- An eye that holds a hose bundle off a telescopic boom. The same eye also serves as a harness anchor in a work basket.
- The bundle is 50 mm across and is lashed on both sides of the eye. Its axis runs 80 mm above the surface that the eye stands on.
- Surfaces it must suit: a flat steel block, the edge of a 19 mm plate, the 32 mm long edge of a 16 mm plate, and a 34 mm steel pipe.
- As an anchor it takes 3 kN from any side.
- Wet, gritty tunnel air.
- 192 a year.

But for its foot, one flat shape can serve hose and harness alike, so I cut it from 16 mm S355 plate and weld its foot. The bore is 58 mm, which leaves 4 mm round the 50 mm bundle. With an outside of 90 mm the rim is 16 mm wide, as deep as the plate is thick.

The stem is 28 mm wide and 16 mm thick, so it stands on the edge of a 19 mm plate with 1.5 mm to spare on each side for the weld. That leaves 35 mm between the ring and the surface.

A flat foot doesn't suit the 34 mm pipe, which runs along the bore's axis. It touches the pipe only in the middle: at the stem's edges it stands 17 − √(17² − 14²) = 7.4 mm clear, too wide a gap for the weld of a harness anchor. So the anchors are cut from the plate with a hollow of 17 mm radius in the foot, 7.5 mm deep. An anchor sits that much lower, with 27.5 mm between ring and pipe, which does no harm as no hose runs through it. The hose eyes keep the flat foot, as a hollow one would meet a flat surface only at the stem's edges. The program builds both: `result` is the hose eye, `anchor` the one for the pipe. I ask the basket's designer to call for the anchor on the pipe, with its bore's axis 72.5 mm above the pipe's surface.

The worst pull is 3 kN along the bore's axis at an anchor's far rim, 109.5 mm above the pipe. That bends the stem across its thin side: 3,000 × 109.5 / 1,195 mm³ = 275 MPa, under the 355 MPa yield.

The part in FreeCAD (millimetres):

```python
"""Ring eye. For a hose bundle or a harness; its foot stands on the plane z = -EYE_H."""

import FreeCAD as App
import Part
from FreeCAD import Vector

X = Vector(1, 0, 0)
EYE_BORE, EYE_D, EYE_H, EYE_T, EYE_STEM = 58, 90, 80, 16, 28

start = Vector(-EYE_T / 2, 0, 0)
disc = Part.makeCylinder(EYE_D / 2, EYE_T, start, X)
stem = Part.makeBox(EYE_T, EYE_STEM, EYE_H, Vector(-EYE_T / 2, -EYE_STEM / 2, -EYE_H))
bore = Part.makeCylinder(EYE_BORE / 2, 2 * EYE_T, Vector(-EYE_T, 0, 0), X)

result = disc.fuse(stem).removeSplitter().cut(bore).removeSplitter()
Part.show(result)
```
